The left upper arm of a show figure needs a front cover from the shoulder down to its twist joint. The datum is the shoulder centre: x outboard, y to the rear, z up.

- Arm link: 14 mm thick about y = 0, with a 3.4 mm hole along y at x = 0, z = −40.
- A rear half meets this one at y = 0. It brings 2.9 mm screws at that hole and at x = 29, z = −78.
- A ring of 72 mm diameter lies at z = −122 to −126.
- The next cover starts at z = −127.8, with a radius of 38.5 mm.
- A shoulder cap of 44 mm inside radius passes over the top.
- A fork 32 mm wide, out to y = ±35, points inboard from the centre. Seen from the arm, it swings from 1° to 64° above level.
- A lug on the fork's top, 20 mm above its midline, carries the cap on two 9 mm posts, 36.5 mm from the centre at y = ±11. They swing with the fork.
- Two leads cross the top, at x = 0 to 23 and within 12 mm of y = 0.

It takes only a visitor's touch. Quantity: 60 a year.

The fork swings out through the cover's inboard side, so the cover is a thin shell with one large opening. Sintered PA12 gives shell and screw posts in one print; it is then smoothed and painted.

The outside is a ball of 43 mm radius, 1 mm clear of the cap, and narrows to 38.5 mm at z = −127 to match the next cover. The wall is 2.2 mm. At the lower end this leaves a 36.3 mm inside radius round the ring, or 0.3 mm of play. That seat keeps the cover from turning about the link's screw.

Two 9 mm posts take the screws in 2.3 mm pilots. One stops at the link's face, 7 mm from the seam; the other meets the rear half directly.

The opening follows the fork's swing, with 1 mm below its 16 mm half width and more at the crown, where the lug and the cap's posts pass. A notch in the crown lets the leads pass when the arm is raised.

The model, in build123d:

```python
"""Left deltoid cover front."""

import math
from collections import namedtuple
from functools import cache
from build123d import *

CLEAR = {2: 2.4, 2.5: 2.9, 3: 3.4, 4: 4.5, 5: 5.5, 6: 6.6, 8: 9}  # ISO 273 medium
PILOT, BITE, PILOT_DEPTH = 2.3, 10, 11.5  # thread-forming screws of 2.9: their hole, and how far they and it go into the nylon
FOREARM = 228
UPPER_TWIST = 100
LIMITS = {"shoulder pitch": (-20, 110), "shoulder roll": (5, 60), "upper arm twist": (-45, 45), "elbow": (0, 115), "forearm twist": (-70, 70),
          "neck yaw": (-45, 45), "neck pitch": (-20, 20), "eye tilt": (-15, 15), "eye pan": (-25, 25), "lids": (-9, 36), "jaw": (0, 12)}
OVERRUN = 4  # from a software limit to its hard stop, in neck, shoulders and elbows; wrists and face have the software limit only
Servo = namedtuple("Servo", "d length flange_d screw screws circle output_d output_screws output_circle rear bore seat width spacer socket_up keys")
KEYS_24V, KEYS_12V = (0,), (-3, 3)  # where the ribs stand in a socket: neither voltage's plug enters the other's
LARGE = Servo(50, 54, 58, 4, 4, 50, 28, 6, 17, 21, 25, 37, 7, 6, 7, KEYS_24V)  # bearings 6805
MEDIUM = Servo(40, 42, 48, 4, 4, 40, 23, 4, 13, 21, 20, 32, 7, 4, 7, KEYS_12V)  # bearings 6804
SMALL = Servo(32, 36, 40, 3, 4, 33, 19, 2, 10.5, 17, 17, 26, 5, 6, 10.5, KEYS_12V)  # bearings 6803
CHEEK_R = 16
CAP_LUG = 20
Link = namedtuple("Link", "servo thick ring ear screw reach foot_t foot_w foot_h pitch cover index")
UPPER_LINK = Link(LARGE, 14, 29.5, 37.5, 4, UPPER_TWIST - MEDIUM.length, 7, 29, 29, MEDIUM.rear, 40, 270 - sum(LIMITS["shoulder roll"]) / 2)
COVER = 2.2
SHOULDER_BALL, ELBOW_BALL, TWIST_SEAM = 43, 36, 127  # the deltoid covers end just below their ring
DELTOID = ((0, SHOULDER_BALL), (-30, 42.5), (-75, 40), (-TWIST_SEAM, 38.5))
FORE = ((-11, 36), (-55, 36), (-FOREARM, 24.5))
COVER_PLAY, FORE_RIB_Z, FORE_RIB_T = 0.3, -122, 3  # deltoid covers seat round their ring, and forearm covers by a rib round the wrist housing
DELTOID_SCREWS = ((0, -UPPER_LINK.cover, UPPER_LINK.thick / 2, 32), (29, -78, 0, 13))


def sin(angle):
    return math.sin(math.radians(angle))


def cos(angle):
    return math.cos(math.radians(angle))


def polar(radius, angle, about=(0, 0)):
    return about[0] + radius * cos(angle), about[1] + radius * sin(angle)


CUT = Mode.SUBTRACT


def boss(d, low, high, places=((0, 0),), mode=Mode.ADD):
    """Cylinders along z of each place."""
    with Locations(*places), Locations((0, 0, (low + high) / 2)):
        Cylinder(d / 2, high - low, mode=mode)


def bore(d, low, high, places=((0, 0),)):
    boss(d, low, high, places, CUT)


def block(x, y, z, mode=Mode.ADD):
    """A box between two values on each axis."""
    with Locations(tuple(sum(span) / 2 for span in (x, y, z))):
        Box(*(abs(b - a) for a, b in (x, y, z)), mode=mode)


def prism(plane, points, low, high, radius=0):
    """An outline, with its corners rounded, extruded between two distances from a plane."""
    with BuildSketch(plane.offset(low)) as outline:
        Polygon(*points, align=None)
        if radius:
            fillet(outline.vertices(), radius)
    return Solid.extrude(outline.sketch.face(), plane.z_dir * (high - low))


def frame(origin, z, x=None):
    return Plane(origin, x_dir=x, z_dir=z).location


def along_y(points, y=0, way=1):
    return [frame((x, y, z), (0, way, 0)) for x, z in points]


def middle(axis):
    return sum(LIMITS[axis]) / 2


def half_travel(axis):
    """From the middle of a range to either hard stop."""
    return LIMITS[axis][1] - middle(axis) + OVERRUN


def limb(rows, wall, ball=0):
    """A round limb through (z, radius), or the room inside it; ball is 1 or -1 for a ball at its upper or lower end."""
    points = [(r - wall, z) for z, r in rows]
    (top_r, top), (low_r, low) = points[0], points[-1]
    with BuildPart() as solid:
        with BuildSketch(Plane.XZ.rotated((0, 0, 30))):
            with BuildLine():
                if ball:
                    Spline(*points, tangents=((0, -1), (0, -1)))
                else:
                    FilletPolyline(*points, radius=500)
                if ball > 0:
                    RadiusArc((0, top + top_r), points[0], top_r)
                    Polyline(points[-1], (0, low), (0, top + top_r))
                elif ball < 0:
                    RadiusArc(points[-1], (0, low - low_r), low_r)
                    Polyline((0, low - low_r), (0, top), points[0])
                else:
                    Polyline(points[-1], (0, low), (0, top), points[0])
            make_face()
        revolve(axis=Axis.Z)
    return solid.part


def cover_half(rows, ball, screws, back):
    way = 1 if back else -1
    with BuildPart() as room:
        add(limb(rows, COVER, ball))
        if rows is FORE:
            rib = (FORE_RIB_Z - FORE_RIB_T, FORE_RIB_Z)
            bore(2 * ELBOW_BALL, *rib)
            boss(SMALL.flange_d + 2 * COVER_PLAY, *rib)
        for x, z, gap, _ in screws:
            bore(9, gap, 60, along_y([(x, z)], way=way))
    with BuildPart() as cover:
        add(limb(rows, 0, ball))
        add(room.part, mode=CUT)
        split(bisect_by=Plane.XZ, keep=Keep.BOTTOM if back else Keep.TOP)
        for x, z, gap, length in screws:
            bore(CLEAR[3] if back else PILOT, 0, gap + PILOT_DEPTH, along_y([(x, z)], way=way))
            if back:
                bore(6.2, length - BITE - gap, 60, along_y([(x, z)]))
    return cover.part


@cache
def make_deltoid_cover(back):
    """Of the left arm. The fork swings through the opening, under the shoulder cap."""
    low, high = (180 - middle("shoulder roll") + way * half_travel("shoulder roll") for way in (1, -1))
    under, over = polar(CHEEK_R + 1, low + 90), polar(3 * CAP_LUG, high - 90)
    with BuildPart() as cover:
        add(cover_half(DELTOID, 1, DELTOID_SCREWS, back))
        opening = [polar(12, low, under), polar(70, low, under), polar(90, (low + high) / 2), polar(70, high, over), polar(12, high, polar(CHEEK_R + 1, high - 90))]
        add(prism(Plane.XZ, opening, -50, 50, 3), mode=CUT)
        block((0, 23), (-12, 12), (30, 50), CUT)  # for the leads, when the arm is raised
    return cover.part


result = make_deltoid_cover(back=False)
```
